Design the body that holds a frameless motor behind a robot joint's gear. Distances run from the gear ring's rear face, away from the gear.

- Gear ring: 110 mm outside, with an 89.99 mm pilot standing out to 1.7.
- Shaft: 25 mm, with a 25 × 32 × 4 mm seal from 2.7 and a 25 × 37 × 7 mm bearing from 7 to 14.
- Stator: 94 mm across, laminations from 16 to 36, windings 6 mm longer at each end and 91 mm across.
- Rear cover: its 94.03 mm pilot lies from 43 to 45.
- Twelve M4 tie bolts on a 102 mm circle, first at 15°, pass from the cover through to the gear.
- The can is slid in through the housing's throat, 113 mm across; behind it the housing is wider.
- Motor torque is 3.2 N m at the peak; gear mesh and air gap need everything on one axis.
- 600 pieces yearly.

The torque is small; what matters is that gear pilot, seal, bearing and stator share one axis. I turn the can from 6061-T6 and bore the stator, bearing and seal seats in one chucking. The gear pilot's seat opens at the other end, so it is bored in a second one, with the can held by its stator bore on an expanding mandrel. Aluminium also carries the stator's heat outward.

The stator is bonded into a 94.04 mm bore, which runs on to the rear end and centres the cover too. It stops against a step at 16. In front, the windings need room beside the bearing, so a ring-shaped pocket is milled round the bearing's boss, down to 8.5. It leaves 1.5 mm beyond the windings, a 2 mm wall round the bearing and a floor 6.6 mm thick.

The outside is 110 mm, flush with the gear ring and 1.5 mm clear of the housing's throat all round. That leaves about 1.7 mm on each side of the tie-bolt holes. It is enough, since the bolts only press the can lengthwise. They are drilled from both ends, because the can is 45 mm long.

The model, in CadQuery:

```python
"""Motor can 32. z runs from the housing's mouth inward; the gear ring's rear face, the brief's datum, lies at z = 64."""

import cadquery as cq

SLIP = 0.04
LEAD_IN = 0.5
CLEARANCE = {3: 3.4, 4: 4.5, 5: 5.5, 6: 6.6, 8: 9}

# Motor bearings
journal, ball_d, ball_w = 25, 37, 7
seal_d = 32

PILOT, SEAL_STOP, SHAFT_SEAL_W = 1.9, 0.8, 4
CARRIER_PILOT = 2
CAN_FLOOR = 8.5  # behind the circular spline

ring = 5
roller = (70, 100, 13)  # crossed roller bearing: bore, outside, width
disc = (80, 4)  # diameter, thickness
cup = (82, 42)  # diameter, length
spline = (110, 90, 20)  # circular spline: outside, pilot, width
ties = (102, 12, 4, 80)  # tie bolts: circle, count, thread, length
can_d = 110
stator = (94, 60, 20, 6, 6)  # outside, bore, stack, rear and front end winding

gear_end = ring + roller[2] + disc[1] + cup[1]
front_ball = gear_end + PILOT + SEAL_STOP + SHAFT_SEAL_W + 0.3
stack_start = front_ball + ball_w + 2
winding_end = stack_start + stator[2] + stator[3]
can_end = winding_end + 1 + CARRIER_PILOT

seat, seal_z = stator[0] + SLIP, gear_end + PILOT + SEAL_STOP
ball_seat = ball_d + SLIP / 2

# The ring-shaped pocket round the front bearing's boss: bore, outside, floor, mouth.
boss_d, room, floor, boss_end = ball_d + 4, stator[0] - 2, gear_end + CAN_FLOOR, front_ball + ball_w

can = (
    cq.Workplane("XZ")
    .polyline([
        (spline[1] / 2, gear_end),
        (can_d / 2, gear_end),
        (can_d / 2, can_end),
        (seat / 2, can_end),
        (seat / 2, stack_start),
        (room / 2, stack_start),
        (room / 2, floor),
        (boss_d / 2, floor),
        (boss_d / 2, boss_end),
        (ball_seat / 2 + LEAD_IN, boss_end),
        (ball_seat / 2, boss_end - LEAD_IN),
        (ball_seat / 2, front_ball),
        (seal_d / 2 + 0.3, front_ball),
        (seal_d / 2, front_ball - 0.3),
        (seal_d / 2, seal_z),
        (journal / 2 + 1, seal_z),
        (journal / 2 + 1, gear_end + PILOT),
        (spline[1] / 2, gear_end + PILOT),
    ])
    .close()
    .revolve(360, (0, 0, 0), (0, 1, 0))
)
can = can.faces(">Z").edges().chamfer(0.3)
can = can.faces("<Z").edges(cq.selectors.RadiusNthSelector(-1)).chamfer(0.3)
can = can.faces("<Z").edges(cq.selectors.RadiusNthSelector(0)).chamfer(0.2)

can = (
    can.faces(">Z")
    .workplane(origin=(0, 0, can_end))
    .polarArray(ties[0] / 2, 180 / ties[1], 360, ties[1])
    .hole(CLEARANCE[ties[2]])
)

result = can
```
